- Ends a loop of corrugated conduit that carries cables across a robot's shoulder. The joint turns through 250°. The conduit may bend but must not twist, so its end has to turn freely.
- Conduit: 34.5 mm outside, 29 mm bore, with grooves that a 32.5 mm edge can sit in.
- Datum: the face that the clamp's bracket stands on. On the arm this is the outer face of a 5 mm cover, with a 36 mm round-ended slot in it. On the turret it is a pad beside a 36 mm hole: the sloping wall round the hole begins 5 to 27 mm behind the pad's face, and its inner edge lies 29 mm behind it where the cables turn aside.
- A saddle clamp stands over the hole on the same axis. Its opening is 32.4 mm, and it reaches from 1 to 26 mm above the datum. It is screwed on from the side.
- The cable bundle is 26.4 mm thick and must not rub on the wall's edge.
- Pull: the weight of the loop and an occasional snag.
- 400 a year, two to a robot. No moulds.

One piece has to grip the conduit, turn in the clamp and line the hole. Printed in nylon powder it needs no mould, and PA12 slides well on the clamp without grease.

- A 32 mm waist runs in the 32.4 mm opening. It is 25.6 mm long, which leaves 0.3 mm of end play at each side of the clamp.
- A 35 mm collar below and a 40 mm socket above keep it from pulling through. The clamp closes round the waist from the side, so neither has to pass it.
- The nose flares inside at its end, so the cables bear on a rounded nylon edge. The arm's swivel reaches 13 mm behind the datum, for the cables turn aside close behind the cover. In the turret such a nose would end 16 mm short of the wall's inner edge, and the cables could rub there. So the turret's swivel has a nose of 32 mm, which ends 3 mm past that edge. The two are otherwise alike, and printing needs no tool for the second length. The program builds the turret's, and the arm's when SWIVEL_NOSE is set to ARM_NOSE.
- The play in the clamp lets the long nose lean by 0.2 + 33 x 0.4 / 25 = 0.7 mm at its end. The 36 mm hole leaves 0.5 mm round it, so the nylon may slide on the iron there, as it does on the clamp; the cables stay clear.
- The socket's mouth narrows to a 32.5 mm barb that drops into a groove of the conduit. Two crossed slits, 15 mm deep, make four fingers that spread as the conduit is pushed in.

The fingers are the weak spot in a hard snag. Pushed outward at the barb, one of them bears 46 mm³ x 45 MPa / 11.5 mm = 180 N. The waist's wall is only 1.5 mm, but as a whole tube it bears 1,047 mm³ x 45 MPa / 16.5 mm = 2,900 N there.

CAD program (FreeCAD, mm):

```python
"""Conduit swivel. Four fingers grip the conduit; the waist turns in a clamp between two collars, and the nose lines the turret's hole or the slot in the arm's cover. z = 0 is the face that the clamp's bracket stands on"""

import math

import FreeCAD as App
import Part
from FreeCAD import Vector

CONDUIT, CONDUIT_BORE, CONDUIT_BARB = 34.5, 29, 32.5  # NW29 corrugated polyurethane conduit, and a barb that lies in one of its grooves
BRACKET_TAB = (56, 26)
TURRET_NOSE, ARM_NOSE, NOSE_FLARE = 32, 13, 9  # the two swivels differ only in the depth of the nose; its last 9 mm flare
SWIVEL_NOSE = TURRET_NOSE  # ARM_NOSE for the arm's swivel
SWIVEL_WAIST, SWIVEL_COLLAR, SWIVEL_SOCKET, SWIVEL_TOP, SWIVEL_PLAY, SWIVEL_SLIT = 32, 35, 40, 46, 0.3, (1.5, 15)  # diameters of waist and collar, diameter and top of the socket, end play, and the slits' width and depth
CLAMP_SPAN = (1, BRACKET_TAB[1])


def rounded_polygon(corners):
    """A face in the XZ plane through (x, z) corners; a third number rounds that corner."""
    points = [Vector(c[0], 0, c[1]) for c in corners]
    bends = []
    for i, point in enumerate(points):
        if len(corners[i]) == 3:
            radius = corners[i][2]
            back = (points[i - 1] - point).normalize()
            ahead = (points[(i + 1) % len(points)] - point).normalize()
            half = back.getAngle(ahead) / 2
            reach = radius / math.tan(half)
            middle = point + (back + ahead).normalize() * (radius / math.sin(half) - radius)
            bends.append((point + back * reach, middle, point + ahead * reach))
        else:
            bends.append((point,))
    edges = []
    for i, bend in enumerate(bends):
        edges.append(Part.LineSegment(bends[i - 1][-1], bend[0]).toShape())
        if len(bend) == 3:
            edges.append(Part.Arc(*bend).toShape())
    return Part.Face(Part.Wire(edges))


def turned(profile):
    """Revolves (diameter, height) corners about z."""
    face = rounded_polygon([(c[0] / 2, *c[1:]) for c in profile])
    return face.revolve(Vector(0, 0, 0), Vector(0, 0, 1), 360)


def conduit_socket(floor, top):
    """The inside of a socket, from its mouth down: the conduit is pushed in past the barb."""
    return [(CONDUIT + 1.5, top), (CONDUIT_BARB, top - 3), (CONDUIT_BARB, top - 4), (CONDUIT + 0.3, top - 4), (CONDUIT + 0.3, floor), (CONDUIT_BORE, floor)]


low, high, (slit, depth) = CLAMP_SPAN[0] - SWIVEL_PLAY, CLAMP_SPAN[1] + SWIVEL_PLAY, SWIVEL_SLIT
swivel = turned([(SWIVEL_COLLAR - 3, -SWIVEL_NOSE, 0.8), (SWIVEL_COLLAR, -SWIVEL_NOSE), (SWIVEL_COLLAR, low), (SWIVEL_WAIST, low), (SWIVEL_WAIST, high), (SWIVEL_SOCKET, high), (SWIVEL_SOCKET, SWIVEL_TOP),
                 *conduit_socket(high + 2, SWIVEL_TOP), (CONDUIT_BORE, NOSE_FLARE - SWIVEL_NOSE, 30)])
length = SWIVEL_SOCKET + 2
swivel = swivel.cut(Part.makeBox(length, slit, depth, Vector(-length / 2, -slit / 2, SWIVEL_TOP - depth)))
swivel = swivel.cut(Part.makeBox(slit, length, depth, Vector(-slit / 2, -length / 2, SWIVEL_TOP - depth)))

result = swivel
Part.show(result)
```
